Design the catch that holds a lockbox's swinging cover, worked by a thumb at the top of the box. Datum is its pivot post, 3.6 mm in diameter; x runs right, y up.

The cover's bolt comes in from the left, its top at y 2.2. Its pocket spans x −17.2 to −13.7, 5.6 mm wide and 3.1 mm deep. The bolt's tip is bevelled down to y 0.3, but arrives 0.7 mm high on its arc, and must click in by itself. Pulled by hand, the cover loads the catch with 300 N to the left.

The shackle's 6 mm short leg ends at x −13, y 5 when locked, and must then block the catch; unlocked, it is 6 mm higher. A 1 kN pull on the shackle springs the locked leg up by 2.9 mm, and the claw must still hold. The thumb reaches through a slot in the top wall, y 7.5, from x 1.4 to 10.3 and 5.6 mm wide. A 4.5 mm coil spring stands at x 6.9 and pushes up with 4.3 N at y 1, rising 2.1 N/mm. 100,000 a year, outdoors.

One bell crank does it: knob up, hook left, tail right over the spring. It is nearly one flat outline, so it is die cast in zinc, 5 mm thick, and nickel plated.

The claw reaches 3.45 mm into the bolt's pocket. Its catching face is almost square and meets the pocket's top edge first, 2.2 mm above the pivot's height, so a pull turns the hook down, not up. With 300 N spread down the face, its 10 × 2.4 mm neck sees 300 × 3.1/9.6 + 300/24 ≈ 110 MPa. The claw's ramp starts at y 1.7, above the blunt tip's arrival at 1.0, so the bolt lifts it.

The hook's back lies at y 4.8, 0.2 mm under the locked leg, which therefore blocks it. Under a 1 kN pull on the shackle, the leg rises 2.9 mm and the hook can follow by 11.8°. This sets the claw's depth: its corner, then at y 1.67, still holds 0.5 mm of the pocket's edge, where a claw 0.5 mm shorter, to suit a pocket 3.1 mm deep, would keep only 0.04 mm. The bolt has only 1 mm of floor under such a pocket, so the cover's designer is asked to run the pocket right through: the two cheeks beside it, 2.6 × 4.1 mm each, then take the cover's 300 N, even at their top edge, with 300/21 + 300 × 2.1/14.6 ≈ 57 MPa. For the thumb to free the deeper claw, the knob must rock 16.5°, so the box's designer is asked to run the slot on to x 10.5 and to give the hook 0.5 mm more headroom. The box's roof is only 0.7 mm thick over the hook's edges, so it must rise by 0.5 mm too; its top, then at y 10.4, still clears the lifted leg at y 11. The cover and the box must both be changed before the latch is made: in a pocket 3.1 mm deep, the claw is 0.35 mm too long, and would hold the hook some 0.4 mm up, in the locked leg's way. 

In the longer slot, the knob rocks 16.5° between the ends, about 4 mm at its top, and lifts the claw some 4 mm, clear of the pocket. With the spring at 6.9 mm and the thumb at 14 mm, it needs 2.1 to 4.2 N.

The part in CadQuery (millimetres):

```python
"""Thumb latch. A bell crank: ribbed knob, a broad hook with its claw, and a tail that bears on the spring.

Here y runs up from the lockbox's bottom edge, so the pivot post stands at (0, 83.5)."""

from math import radians, sqrt, tan
import cadquery as cq

WALL = 1.8
DRAFT = 2
END_PLAY = 0.2
MOUTH_Y = (27.5, 75.5)
SHORT_END = 94.5
LIFT = 6
LATCH_SPRING = (0.5, 4.5, 4, 9.2, 7.2)
BOLT_Y = (81.4, 85.7)
CATCH_X, CLAW_DEPTH = (-17.2, -13.7), 3.45  # needs a pocket that runs right through; the claw still holds when a pull springs the leg up
KNOB_TOP, KNOB_W, KNOB_L, KNOB_LEAN, KNOB_GROOVES = (3.4, 97.5), 7, 11, 14, 4
LATCH_PIVOT = (0, 83.5)
LATCH_T = 5
LATCH_HUB_R = 3.8
TAIL_X, TAIL_END, TAIL_Y = 6.9, 9.5, MOUTH_Y[1] + WALL + LATCH_SPRING[-1]
HOOK_T, NECK_Y, CLAW_Y = 10, (BOLT_Y[1] + END_PLAY, SHORT_END - LIFT - END_PLAY), BOLT_Y[1] - CLAW_DEPTH
HOOK_BACK = [(-6, 87.2), (-7.5, 87.2), (-11, NECK_Y[1]), (-15.6, NECK_Y[1]), (-16.9, 86.8)]
HOOK_THROAT = [(-12.8, NECK_Y[0]), (-9.8, 82.9), (-6, 82.4)]
CLAW_RAMP = [(-16.9, 85.2), (-14.9, CLAW_Y)]  # starts above the bolt's blunt tip, which comes in high on its arc
CLAW = [*CLAW_RAMP, (CATCH_X[1] - 0.4, CLAW_Y), (CATCH_X[1] - 0.2, NECK_Y[0])]
TAIL = [(-2, 82), (0, TAIL_Y), (TAIL_END, TAIL_Y), (TAIL_END, 87.7), (3, 88.5)]
POST_D = 3.6
POST_DRAFT = 1.5
POST_PLAY = 0.15


def extrude_drafted(points, amount, root=None, root_r=0.3):
    """Extrudes a counterclockwise outline both ways from the parting, narrowing by the draft.

    The inside corner at root, if given, is rounded."""
    sections = []
    for z in (0, amount):
        inset = z * tan(radians(DRAFT))
        corners = []
        for before, at, after in zip(points[-1:] + points[:-1], points, points[1:] + points[:1]):
            a = (cq.Vector(*at) - cq.Vector(*before)).normalized()
            b = (cq.Vector(*after) - cq.Vector(*at)).normalized()
            k = inset / (1 + a.dot(b))
            corners.append(cq.Vector(at[0] - k * (a.y + b.y), at[1] + k * (a.x + b.x), z))
        wire = cq.Wire.makePolygon(corners, close=True)
        if root is not None:
            corner = min(wire.Vertices(), key=lambda v: (v.Center() - cq.Vector(*root, z)).Length)
            wire = wire.fillet2D(root_r + inset, [corner])
        sections.append(wire)
    return cq.Workplane(obj=cq.Solid.makeLoft(sections, True)).mirror("XY", union=True)


def post_r(z):
    return POST_D / 2 + z * tan(radians(POST_DRAFT))


# knob, with V grooves across its top; its foot runs on a little to stay buried in the tail
groove = 0.6 / sqrt(2)
pitch = KNOB_W / (KNOB_GROOVES + 1)
ribs = [
    (KNOB_W / 2 - i * pitch + dx, dy)
    for i in range(KNOB_GROOVES + 2)
    for dx, dy in ((groove, 0), (0, -groove), (-groove, 0))
][1:-1]
foot = -KNOB_L - 0.15
knob = (
    extrude_drafted([(KNOB_W / 2, foot), *ribs, (-KNOB_W / 2, foot)], LATCH_T / 2)
    .rotate((0, 0, 0), (0, 0, 1), KNOB_LEAN)
    .translate((*KNOB_TOP, 0))
)

hub = (
    cq.Workplane("XY", origin=(*LATCH_PIVOT, 0))
    .circle(LATCH_HUB_R)
    .extrude(LATCH_T / 2, taper=DRAFT)
    .mirror("XY", union=True)
)

crank = extrude_drafted([*HOOK_BACK, *CLAW, *HOOK_THROAT, *TAIL], LATCH_T / 2, root=CLAW[-1])

# the neck spreads over the bolt's cheeks
neck = extrude_drafted([*HOOK_BACK, (CLAW[0][0], NECK_Y[0]), *HOOK_THROAT], HOOK_T / 2)

pivot_hole = (
    cq.Workplane("XY", origin=(*LATCH_PIVOT, 0))
    .circle(post_r(LATCH_T / 2) + POST_PLAY)
    .extrude(LATCH_T, both=True)
)

# spigot for the spring
spigot = cq.Workplane("ZX", origin=(TAIL_X, TAIL_Y - 1.5, 0)).circle(2.6 / 2).extrude(2.5)

result = crank.union(knob).union(hub).union(neck).cut(pivot_hole).union(spigot)
```
